An outer stack of ring magnets follows a piston along a polished stainless tube, 17 across. One ring at each end of the stack guides it; that ring is yours. 4,000 a year.

The magnets' steel poles have a bore of 17.8 and must never touch the tube. The ring sits in an aluminium housing that will be bored to suit, up to 21 across and 10 deep. A shoulder with an 18 bore lies behind it, and a scraper's heel, also 18 in the bore, closes the front.

The ring carries no payload, only the stack's weight and the magnets' sideways pull. It slides at up to 400 mm/s, lightly greased, from 5 to 60 °C, and must not mark the tube.

The poles stand 0.4 off the tube, and the ring may use only part of that. I bore it 17.2, which lets the stack shift 0.1 to each side. The outside is 19.95 for a 20 mm housing, another 0.025. So 0.27 remains at the poles, before the stack's own play.

Acetal slides well on polished steel with little grease and does not scratch it. The wall is 1.4, enough to turn without the ring going oval.

It is 9 long. The length spreads the sideways pull and keeps the stack from tilting. Shoulder and scraper hold the ring between them, so it needs neither press fit nor lip, and a press fit would also close the bore. All edges have 0.3 chamfers, to enter the housing and to ride over the grease. Rings are turned from rod, because the running clearance asks for a cut bore.

The model, in OpenSCAD:

```openscad
// Body wear ring.

$fn = 96;

LEAD_IN = 0.3;  // chamfer on all edges of the ring
TUBE_D = 17;
BUSH_SEAT_D = 20;
BUSH_L = 9;
BUSH_BORE = TUBE_D + 0.2;
BUSH_D = BUSH_SEAT_D - 0.05;

module ring(outside, bore, thickness, edge) {
    rotate_extrude()
        polygon([
            [bore / 2 + edge, 0],
            [outside / 2 - edge, 0],
            [outside / 2, edge],
            [outside / 2, thickness - edge],
            [outside / 2 - edge, thickness],
            [bore / 2 + edge, thickness],
            [bore / 2, thickness - edge],
            [bore / 2, edge]
        ]);
}

ring(outside = BUSH_D, bore = BUSH_BORE, thickness = BUSH_L, edge = LEAD_IN);
```
